Close the open end of a small level vial for good, after it has been filled with mineral spirit.

- The vial is an acrylic tube, 8.98 mm outside, with a 6.5 mm mouth. Its end face is the datum.
- The tube sits in a 9.0 mm bore that alone sets the level's angle, so the cap must not touch that bore.
- Another part begins 2.4 mm beyond the end face.
- The joint must stay tight for the life of the tool, without solvent or loose adhesive reaching the liquid.
- The cap has to centre itself on the tube.
- Quantity: 100,000 a year.

An ultrasonic weld seals in one stroke and adds nothing to the liquid. It works best with the same plastic on both sides, so the cap is injection moulded in acrylic.

A ridge 0.3 mm high, 0.5 mm wide at its root and 0.1 mm at its tip, concentrates the vibration and melts first. It runs in a ring 7.55 mm across, midway between the tube's mouth and the cap's edge, so the melt has land on both sides.

A 6.3 mm spigot, 1 mm long, enters the 6.5 mm mouth and centres the cap before the ridge melts. The disc is 8.6 mm across, 0.2 mm clear of the bore all round, so an off-centre weld is less likely to tilt the vial. It is 1.8 mm thick and ends 0.6 mm short of the next part.

CAD program (CadQuery, mm):

```python
"""Vial cap."""

import cadquery as cq

VIAL_BORE = 9.0  # the vial's seat
PLAY = 0.2  # the disc's clearance in the bore on each side, and the spigot's in the mouth on the diameter
VIAL_END = 1.8
BARREL_END_D = 6.5
CAP_D, SPIGOT_D, SPIGOT_L = VIAL_BORE - 2 * PLAY, BARREL_END_D - PLAY, 1.0  # the cap stays clear of the seat
RIDGE_H, RIDGE_W, RIDGE_TIP = 0.3, 0.5, 0.1  # the cap's energy director

cap = cq.Workplane("XY").circle(CAP_D / 2).extrude(-VIAL_END)
spigot = cq.Workplane("XY").circle(SPIGOT_D / 2).extrude(SPIGOT_L)

r = (CAP_D + BARREL_END_D) / 4
ridge = (
    cq.Workplane("XZ")
    .polyline([(r - RIDGE_W / 2, 0), (r + RIDGE_W / 2, 0), (r + RIDGE_TIP / 2, RIDGE_H), (r - RIDGE_TIP / 2, RIDGE_H)])
    .close()
    .revolve(360, (0, 0, 0), (0, 1, 0))
)

result = cap.union(spigot).union(ridge)
```
